- What it does: pushes air. Three of these make the propeller of a model airboat that pupils build and alter.
- Pupils must be able to trim it, or copy it in a new shape, with scissors.
- It is taped along one edge to a round stick of 2.5 mm, whose axis passes 5 mm beside the shaft. Distances along the stick count from its point nearest the shaft.
- The hub reaches out to 8.5 mm from the shaft; the stick ends at 71 mm.
- Nothing may pass beyond 80.8 mm from the shaft, at any blade angle from 0 to 45 degrees. The shut switch lever comes that close when the motor is fully tilted.
- Drive: a small motor that gives 1.4 mN m at about 1,800 rpm and stalls at 2.2 mN m.
- A light blade matters, since the hub holds it only by small ridges that bite into the stick.
- Splashes; a short life is acceptable.
- 60,000 a year.

Scissors decide the material: card, 1 mm thick, which pupils can cut and which still holds its shape along a stick. It softens when soaked, but a new blade takes a minute to make.

The blade is a flat rectangle of 30 × 60 mm. It starts 11 mm out, clear of the hub, and ends level with the stick. Its far corner is then √(36.25² + 71²) = 79.7 mm from the shaft, only 1.1 mm inside the limit, so pupils must tape it on no more than 1 mm past the stick's end. I use most of the radius because a large disc needs less power for the same thrust. I estimate that three such blades at 10 degrees take the motor's 1.4 mN m at 1,800 rpm.

A steel-rule die cuts the blades from strip. The corners have a 0.5 mm radius. There are no holes or folds, so either long edge can go against the stick.

The model, in FreeCAD:

```python
"""Blade. The origin is a corner: the stick goes along the edge at x = 30, and y = 0 lies 11 mm out from the stick's point nearest the shaft."""

import FreeCAD as App
import Part
from FreeCAD import Vector

BLADE_WIDTH = 30
BLADE_LENGTH = 60
CARD = 1
BLADE_CORNER = 0.5

blade = Part.makeBox(BLADE_WIDTH, BLADE_LENGTH, CARD)
corners = [
    e for e in blade.Edges
    if abs(e.Vertexes[0].Z - e.Vertexes[-1].Z) > CARD / 2
]
blade = blade.makeFillet(BLADE_CORNER, corners)

result = blade
Part.show(result)
```
